- Last moving part of a robot's wrist: tools bolt to it, and it turns about its own axis.
- Tool side: ISO 9409-1-100-6-M8.
- All positions are measured back from the tool face (mm).
- Two taper roller bearings, 35 × 55 × 14, at 31–45 and 83–97.
- A lip seal, 45 × 55 × 6, at 23.5–29.5.
- The wrist body's nose ends at 23 and stands still.
- A drive spindle of 22 diameter comes from behind and ends at 37, with a 6 mm key and an M10 thread in its end. It must be drawn in and held from the front; its shoulder, 42 across, then clamps the bearings' inner rings at 97, with a spacer between them at 45–83.
- Load: 60 kg centred 150 in front of the face and 100 off the axis; torque 105 N·m rated, 155 N·m peak.
- Oil behind the seal, coolant in front.
- 1,500 a year.

The load bends the shank by up to 589 N × √(0.188² + 0.1²) m = 125 N·m at the front bearing, and the rear one, 52 mm behind, holds it with about 2.4 kN. Flange and shank are one turned piece of C45, so no joint lies between tool and bearings.

The face follows the standard: 125 mm outside, a 63 mm pilot, six M8 threads and an 8 mm dowel hole on a 100 mm circle. The flange's back starts 21.5 mm from the face, 1.5 mm clear of the nose.

The shank is 35 mm for both bearings and steps up to 45 mm, which gives the front bearing its shoulder and the seal its track. That track is hardened and ground.

The 22 mm bore takes the spindle with a press fit and a broached keyway. A recess under the pilot, 36 mm across, hides the M10 screw and a wide washer. The washer covers the keyway's end, which would otherwise let oil out. Washer and screw head are both set in flange sealant, since oil also creeps along the screw and bare steel faces weep.

The model, in build123d:

```python
"""Tool flange. z runs toward the tool, whose face lies at z = 135: a place given as so far back from the face is at 135 less that."""

import math
from dataclasses import dataclass, replace
from build123d import *

X, Y, Z = Vector(1, 0, 0), Vector(0, 1, 0), Vector(0, 0, 1)
PITCH = {3: 0.5, 4: 0.7, 5: 0.8, 6: 1, 8: 1.25, 10: 1.5, 12: 1.75, 16: 2, 20: 2.5}  # ISO 261
TAP_DRILL = {3: 2.5, 4: 3.3, 5: 4.2, 6: 5, 8: 6.8, 10: 8.5, 12: 10.2, 16: 14, 20: 17.5}


@dataclass(frozen=True)
class Holes:
    """Like holes with their mouths at points, looking toward out. kind: drill, tap or ream."""

    points: list
    out: Vector
    d: float
    depth: float
    kind: str = "drill"
    through: bool = False
    fine: float = 0

    @property
    def pitch(self):
        return self.fine or PITCH[self.d]

    @property
    def pilot(self):
        if self.kind == "tap":
            return self.d - self.fine if self.fine else TAP_DRILL[self.d]
        return self.d - 0.2 if self.kind == "ream" else self.d

    @property
    def pilot_depth(self):
        if self.through or self.kind == "drill":
            return self.depth
        return self.depth + (2 * self.pitch if self.kind == "tap" else 1)

    def seen_from(self, place):
        """The same holes in the coordinates of a piece that stands at place."""
        local = Plane(place).to_local_coords
        return replace(self, points=[local(Vector(p)) for p in self.points], out=local(place.position + self.out))


def facing(at, way):
    """A plane at a point, its normal along way and its x as near to X as can be (to Y, if it looks along X)."""
    across = Y if abs(way.X) > 0.9 else X
    return Plane(origin=at, x_dir=across - way * across.dot(way), z_dir=way)


def ring(at, way, circle, count, first=0):
    """Points on a bolt circle."""
    return [facing(at, way).from_local_coords((X * circle / 2).rotate(Axis.Z, first + k * 360 / count)) for k in range(count)]


def stepped(z, *steps):
    """(diameter, z) along a turned face that starts at z; each step is a diameter and where it ends."""
    points = []
    for d, end in steps:
        points += [(d, z), (d, end)]
        z = end
    return points


def half_section(outside, inside=(), edge=0.5, rim=0):
    """(radius, z) round the half section of a turned piece, its square outer edges chamfered as lead-ins, but for those on the diameter rim."""
    inside = inside or [(0, outside[0][1]), (0, outside[-1][1])]
    corners = [Vector(d / 2, z) for d, z in [*outside, *inside[::-1]]]
    points = []
    for before, here, after in zip(corners[-1:] + corners, corners, corners[1:] + corners):
        a, b = (here - before).normalized(), (after - here).normalized()
        size = min(edge, 0.4 * (here - before).length, 0.4 * (after - here).length)
        points += [here - a * size, here + b * size] if here.X not in (0, rim / 2) and a.cross(b).Z > 0.999 and size > 0.15 else [here]
    return [(round(p.X, 4), round(p.Y, 4)) for p in points]


FLANGE_OUT = 135
TIGHT = 0.01  # mean interference of the bearings' inner rings on the shank, k5; shoulders and the spacer take the thrust
KEYS = {5: (5, 3, 2.3), 6: (6, 3.5, 2.8), 8: (7, 4, 3.3), 10: (8, 5, 3.3)}  # DIN 6885: height, depth in the shaft, depth in the hub


@dataclass(frozen=True)
class Round:
    """A turned piece along z: half section, teeth (gear, from, to), keyway of its bore (width, bore) and key seats (width, shaft, middle, length)."""

    section: list
    teeth: tuple = ()
    keyway: tuple = ()
    key_seats: tuple = ()


SPINDLE_SEATS = (52.5, 90)
SPINDLE_D = 22
SPINDLE_SHOULDER = 38
FLANGE_SEAT = 113
FLANGE_WASHER = (10.5, 35, 5)  # reaches over the end of the flange's keyway, and so shuts the wrist body's oil bath
FLANGE_D, FLANGE_PILOT, FLANGE_CIRCLE = 125, 63, 100  # ISO 9409-1-100-6-M8
TOOL_FLANGE = Round(half_section([*stepped(SPINDLE_SHOULDER + 0.5, (35 + TIGHT, SPINDLE_SEATS[1] + 14), (45, 113.5)), (76, 113.5), (FLANGE_D - 0.8, 118.9),
                                  (FLANGE_D, 119.4), (FLANGE_D, FLANGE_OUT)],
                                 stepped(SPINDLE_SHOULDER + 0.5, (SPINDLE_D, FLANGE_SEAT), (FLANGE_WASHER[1] + 1, 129), (FLANGE_PILOT, FLANGE_OUT))),
                    keyway=(6, SPINDLE_D))
TOOL_TAPS = Holes(ring((0, 0, FLANGE_OUT), Z, FLANGE_CIRCLE, 6, 30), Z, 8, 21, "tap", True)
TOOL_DOWEL = Holes(ring((0, 0, FLANGE_OUT), Z, FLANGE_CIRCLE, 1), Z, 8, 10, "ream")


def polygon(points, plane=Plane.XY):
    return plane * Face(Wire.make_polygon(points))


def spun(profile, at=(0, 0, 0), way=Z):
    """A solid of revolution about way through at, from (radius, height) or (radius, height, fillet)."""
    face = polygon([p[:2] for p in profile])
    for r, h, *blend in profile:
        if blend:
            face = face.fillet_2d(blend[0], [face.vertices().sort_by_distance((r, h, 0))[0]])
    return facing(at, way) * Solid.revolve(Plane.XZ * face, 360, Axis.Z)


def block(x0, x1, y0, y1, z0, z1):
    return Solid.make_box(abs(x1 - x0), abs(y1 - y0), abs(z1 - z0), Plane((min(x0, x1), min(y0, y1), min(z0, z1))))


def cut(*solids):
    add(list(solids), mode=Mode.SUBTRACT)


def turn(section, mode=Mode.ADD):
    revolve(polygon(section, Plane.XZ), Axis.Z, mode=mode)


def drill(*sets):
    tools = []
    for holes in sets:
        r, pilot, deep = holes.d / 2, holes.pilot / 2, holes.pilot_depth
        floor = [(0, -deep - 1), (r, -deep - 1)] if holes.through else [(0, -deep - 0.6 * pilot), (pilot, -deep)]
        step = [(pilot, -holes.depth), (r, -holes.depth)] if deep > holes.depth else []
        tool = spun([*floor, *step, (r, 1), (0, 1)])
        tools += [facing(p, holes.out) * tool for p in holes.points]
    cut(*tools)


def half_tooth(gear, teeth, radius):
    """Half the angle that an involute tooth takes at a radius."""
    pressure = math.radians(gear.pressure)
    there = math.acos(min(1, gear.module * teeth / 2 * math.cos(pressure) / radius))
    return (math.pi / 2 + 2 * gear.shift * math.tan(pressure) - gear.backlash / gear.module) / teeth + math.tan(pressure) - pressure - math.tan(there) + there


def hob(gear, low, high):
    """Cuts the gaps of a spur gear; a tooth stands on +x."""
    tip, root = gear.tip_d / 2 + 0.05, gear.tip_d / 2 - 2.25 * gear.module
    start = max(root, gear.r * math.cos(math.radians(gear.pressure)))
    edges = []
    for k in range(gear.teeth):
        def at(radius, side, tooth=k):
            angle = 2 * math.pi * tooth / gear.teeth + side * half_tooth(gear, gear.teeth, radius)
            return Vector(radius * math.cos(angle), radius * math.sin(angle), low)
        for side in (-1, 1):
            edges.append(Edge.make_three_point_arc(*[at(r, side) for r in (start, (start + tip) / 2, tip)]))
            if start > root:
                edges.append(Edge.make_line(at(root, side), at(start, side)))
        edges += [Edge.make_line(at(tip, -1), at(tip, 1)), Edge.make_line(at(root, 1), at(root, -1, k + 1))]
    teeth, plane = Wire(edges), Plane.XY.offset(low)
    if gear.rim:
        turn(band(2 * root - 1, 2 * tip, low, high), Mode.SUBTRACT)
        add(Solid.extrude(Face(teeth, [Wire.make_circle(root - 0.5, plane)]), Z * (high - low)))
    else:
        cut(Solid.extrude(Face(Wire.make_circle(tip + 1, plane), [teeth]), Z * (high - low)))


def key_seat(width, shaft, middle, length):
    with BuildSketch(Plane((shaft / 2 - KEYS[width][1], 0, middle), x_dir=Z, z_dir=X)) as slot:
        SlotOverall(length, width)
    extrude(slot.sketch, width, mode=Mode.SUBTRACT)


def keyway(width, bore):
    cut(block(0, bore / 2 + KEYS[width][2], -width / 2, width / 2, -200, 200))


def make_round(piece):
    with BuildPart() as part:
        turn(piece.section)
        if piece.keyway:
            keyway(*piece.keyway)
        for sizes in piece.key_seats:
            key_seat(*sizes)
        if piece.teeth:
            hob(*piece.teeth)
    return part.part


def band(inner, outer, low, high, play=0):
    """The half section of a plain ring."""
    return [(inner / 2 - play, low - play), (outer / 2 + play, low - play), (outer / 2 + play, high + play), (inner / 2 - play, high + play)]


with BuildPart() as part:
    add(make_round(TOOL_FLANGE))
    drill(TOOL_TAPS, TOOL_DOWEL)

result = part.part
```
